This is the floor and air inlet of a ventilated transformer's earthed steel case. Datum: the pan's centre at its underside; x sideways, y front to back, z up, in mm.

- At least 0.12 m² open to rising air; no 12 mm ball may pass. Feet below block the air beyond x ±318.
- Feet: M8 bolts at (±346, ±195).
- Rubber mounts on top, directly over the feet: M12 at (±346, ±88), 800 N each.
- Side panels, 759 apart inside, slide on from the sides. M6 screws at y 0 and ±250, z 18. Their 1.5 mm front and rear folds lie within y ±305 and reach in to x ±339; nuts on them project to y ±296.5.
- Front and rear covers lie against y ±305, with one M6 screw each at x 0, z 18.
- Earth bar on top: M6 at x 45 and 125, y −267. Nothing may stick out below it.
- 2,000 a year.

Air, fingers and four neighbouring panels set this part. It is 2 mm DC01 sheet, punched on a turret, bent up on four sides and powder-coated, so it needs no tool of its own.

The inlet is 480 slots of 8 x 40 mm, each 306 mm², or 0.147 m² in all. At 8 mm wide they stop a 12 mm ball. They lie in two fields between x 23 and 307 on each side, clear of the feet.

The rims rise 32 mm, past the screw line at 18 mm. Their 7 mm holes take weld nuts, so every panel is screwed on from outside.

The side rims stop at y ±295. The nuts on the side panels' folds reach in to 296.5, so they pass the rims' ends as a panel slides on. The gap left at each corner is 303.5 − 295 = 8.5 mm, still too small for the ball. The front and rear rims are 676 mm long and fit between the folds with 1 mm at each end.

Two 6 mm holes take flush studs for the earth bar, which leave the underside flat.

The part in build123d (millimetres):

```python
"""Floor pan. The air inlet. Its front and rear rims lie flush between the side panels' folds."""

from build123d import *

SIDES = (-1, 1)
CLEAR = {6: 6.6, 8: 9, 10: 11, 12: 13.5}  # ISO 273, medium
WELD_NUT_HOLE = 7
STUD_D = 6
CASE_W = 762
CASE_D = 610
SKIN, PAN_T = 1.5, 2  # panels and lid, and the floor pan; all sheet is bent at a radius of one thickness
INSIDE_W = CASE_W - 2 * SKIN
LIP_W = 676
SCREW_LOW = 18
SIDE_SCREW_YS = (-250, 0, 250)  # side panel to floor pan
FOOT_BOLT_Y = 195  # floor pan to foot
PAN_RIM, PAN_NOTCH = 32, 10  # the notch clears the side panels' nuts
VENT_W, VENT_L = 8, 40  # too narrow for a finger
VENT_X, VENT_PITCH, VENT_COUNT = 165, (12, 48), (24, 10)  # two fields of slots, 0.15 m2
MOUNT_X, MOUNT_Y = 346, 88  # rubber mounts
EARTH_X, EARTH_Y = 85, -245  # the earth bar's place on the pan
EARTH_STUDS, EARTH_STUD_Y = 80, -22  # through its foot; they leave the pan flat for forks


def bent(plane, middle, thickness, radius=None):
    """The section of a strip that is bent along its middle line."""
    with BuildSketch(plane) as section:
        with BuildLine():
            FilletPolyline(*middle, radius=(radius or thickness) + thickness / 2)
        trace(line_width=thickness)
    return section.sketch


def trough(plane, width, rim, thickness):
    """A tray's section with its back on the plane's x axis; a negative rim hangs down."""
    x, back = (width - thickness) / 2, thickness / 2 if rim > 0 else -thickness / 2
    return bent(plane, [(-x, rim), (-x, back), (x, back), (x, rim)], thickness)


PAN_NUTS = [Plane((sx * INSIDE_W / 2, y, SCREW_LOW), z_dir=(-sx, 0, 0)) for sx in SIDES for y in SIDE_SCREW_YS]
PAN_NUTS += [Plane((0, sy * CASE_D / 2, SCREW_LOW), z_dir=(0, -sy, 0)) for sy in SIDES]

with BuildPart() as pan:
    extrude(trough(Plane.XZ, INSIDE_W, PAN_RIM, PAN_T), CASE_D / 2 - PAN_NOTCH, both=True)
    extrude(trough(Plane.YZ, CASE_D, PAN_RIM, PAN_T), LIP_W / 2, both=True)
    with Locations(*PAN_NUTS):
        Hole(WELD_NUT_HOLE / 2, PAN_T)
    with BuildSketch():
        with GridLocations(2 * VENT_X, 0, 2, 1), GridLocations(*VENT_PITCH, *VENT_COUNT):
            SlotOverall(VENT_L, VENT_W, rotation=90)
        with GridLocations(2 * MOUNT_X, 2 * FOOT_BOLT_Y, 2, 2):
            Circle(CLEAR[8] / 2)
        with GridLocations(2 * MOUNT_X, 2 * MOUNT_Y, 2, 2):
            Circle(CLEAR[12] / 2)
        with Locations((EARTH_X, EARTH_Y + EARTH_STUD_Y)), GridLocations(EARTH_STUDS, 0, 2, 1):
            Circle(STUD_D / 2)
    extrude(amount=PAN_T, mode=Mode.SUBTRACT)

result = pan.part
```
